Pushing 4 mm welding wire down to the arc is this roller's task. The wire's centre passes 24 mm from the roller's axis. A pressure roller opposite presses it in with 1200 N, and that roller's rims come within 25 mm of the axis. The feed roller is glued on a hexagonal insulating hub, 30 mm across flats and 26 mm long; the wire's plane is 13.5 mm from the hub's inner end. The drive gives 25 N·m, with peaks of 40 N·m. Flux dust gets everywhere, and slipping wire spoils the weld. Each machine has one, so 40 a year are needed for this wire size.

Grip comes from the groove, not from more pressure. With flanks at 40° the wire wedges: friction rises by 1/sin 20°, about three times that of a flat roller under the same 1200 N. The groove's floor is at 21 mm radius, 1 mm below the wire, so the wire always rests on the flanks and there is room for dust.

The outside is 49 mm, which leaves 0.5 mm to the pressure roller's rims. The width is 22 mm, 2 mm short of the hub at each end, so the hub and not the roller is clamped. This puts the groove 11.5 mm from the inner face.

A hexagon of 30.2 mm takes the torque from the soft hub and spreads it over six flats. Its corners leave 3.6 mm of steel under the groove, the thinnest place.

Steel wire wears a groove quickly, so the roller is 42CrMo4: turned, broached, then hardened.

The part in CadQuery (millimetres):

```python
"""Feed roller. Its narrow groove wedges the wire; z = 0 is the roller's inner face, 2 mm from the hub's inner end."""

import math
import cadquery as cq

FEED_ROLLER_D, FEED_ROLLER_W, FEED_ROLLER_Z, WIRE_D = 49, 22, 28, 4  # the roller is made to suit each wire from 3 to 6
FEED_HUB_FLATS = 30
FEED_HUB_L = 26
FEED_GROOVE_ANGLE = 40
FEED_ROOT_R = 21
WIRE_X, WIRE_Z = -24, 41.5


def turned(profile):
    """A body of revolution about z from its half section (r, z)."""
    return cq.Workplane("XZ").polyline(profile).close().revolve(360, (0, 0, 0), (0, 1, 0))


def hexagon(flats, z):
    return cq.Workplane("XY").workplane(offset=z[0]).polygon(6, flats / math.cos(math.pi / 6)).extrude(z[1] - z[0])


FEED_ROLLER_RISE = (FEED_HUB_L - FEED_ROLLER_W) / 2
FEED_GROOVE_Z = WIRE_Z - FEED_ROLLER_Z - FEED_ROLLER_RISE
FEED_FLANK = math.radians(FEED_GROOVE_ANGLE / 2)
FEED_ROOT, FEED_MOUTH = ((r + WIRE_X + WIRE_D / 2 / math.sin(FEED_FLANK)) * math.tan(FEED_FLANK) for r in (FEED_ROOT_R, FEED_ROLLER_D / 2))  # half widths
FEED_ROLLER_FLATS = FEED_HUB_FLATS + 0.2

r, w, z = FEED_ROLLER_D / 2, FEED_ROLLER_W, FEED_GROOVE_Z
result = turned(
    [(0, 0), (r, 0), (r, z - FEED_MOUTH), (FEED_ROOT_R, z - FEED_ROOT), (FEED_ROOT_R, z + FEED_ROOT), (r, z + FEED_MOUTH), (r, w), (0, w)]
).cut(hexagon(FEED_ROLLER_FLATS, (0, w)))
```
